A Ø36 conduit runs along the outside of the robot's upper arm, held by two clamps. Cover it between them, together with two openings in the arm's wall.

Zero is the shoulder axis; z runs up the arm and x forward. The clamps' centres are at (-4, 186) and (-27, 552), the upper one turned by 6° so that its front screw is the higher. Each is 62 × 20 mm and stands 42 mm above its pad. Each has two through holes for M5 screws, 48 mm apart across the conduit, over threads in the pads. The arm's wall lies 3 mm below the pads. The openings, 40 × 76 mm, are centred at (-18, 290) and (-18, 470).

The conduit enters from below and leaves at the top, and it flexes just outside both clamps. The arm swings at 170°/s among chips and spray. One per robot, 600 robots a year.

The clamps already stand at equal height with screws through them, so the cover lies on top of them and shares those four screws. It needs no posts of its own.

I make it from 2 mm DC01, laser-cut and folded, with brushed edges and a powder coat. Only the two long edges are folded. Both ends stay open, because the conduit passes and moves there.

The sheet spans 366 mm between the clamps. The flanges, 43.5 mm deep from the outer face, keep it stiff over that length. They end 0.5 mm above the plane of the pads and so 3.5 mm off the arm's wall, which lets water out and puts all the clamping on the clamps.

Inside, the flanges are 124 mm apart, wide enough for both clamps although they are offset by 23 mm. At up to 434 mm long the cover reaches past both.

The model, in CadQuery:

```python
"""Arm cover, laid flat: x runs forward and y up the arm (the brief's z), both from the shoulder axis; z points away from the arm, with 0 at the cover's outer face."""

import math
import cadquery as cq


def polar(radius, angle):
    return radius * math.cos(math.radians(angle)), radius * math.sin(math.radians(angle))


def circle_of(count, diameter, first=0):
    return [polar(diameter / 2, first + 360 * k / count) for k in range(count)]


CLEAR = {3: 3.4, 4: 4.5, 5: 5.5, 6: 6.6, 8: 9, 10: 11, 12: 13.5}
SHEET = 2
BEND_R = 2
CLAMP_H = 42
CLAMP_SCREWS = 48


def clamp_holes(x=0, y=0, turn=0):
    return [(x + dx, y + dy) for dx, dy in circle_of(2, CLAMP_SCREWS, turn + 180)]


ARM_CLAMPS = [(-4, 186, 0), (-27, 552, 6)]  # x, z and lean
ARM_CLAMP_HOLES = [hole for clamp in ARM_CLAMPS for hole in clamp_holes(*clamp)]
CORNERS = [(-75, 152), (45, 163), (45, 569), (-75, 586)]
DEPTH = CLAMP_H + SHEET - 0.5


def flange(x, bottom, top, out):
    """The bend and flange along a folded edge at x, from bottom to top; out is the way out of the blank, 1 or -1."""
    outer = BEND_R + SHEET
    mid = math.sqrt(0.5)
    return (
        cq.Workplane("XZ", origin=(x, top, 0))
        .moveTo(0, 0)
        .lineTo(0, -SHEET)
        .threePointArc((out * BEND_R * mid, -outer + BEND_R * mid), (out * BEND_R, -outer))
        .lineTo(out * BEND_R, -DEPTH)
        .lineTo(out * outer, -DEPTH)
        .lineTo(out * outer, -outer)
        .threePointArc((out * outer * mid, -outer + outer * mid), (0, 0))
        .close()
        .extrude(top - bottom)
    )


# The outer face lies on z = 0, and the flanges go down
blank = (
    cq.Workplane("XY")
    .polyline(CORNERS)
    .close()
    .pushPoints(ARM_CLAMP_HOLES)
    .circle(CLEAR[5] / 2)
    .extrude(-SHEET)
)
cover = blank.union(flange(45, 163, 569, 1)).union(flange(-75, 152, 586, -1))

result = cover
```
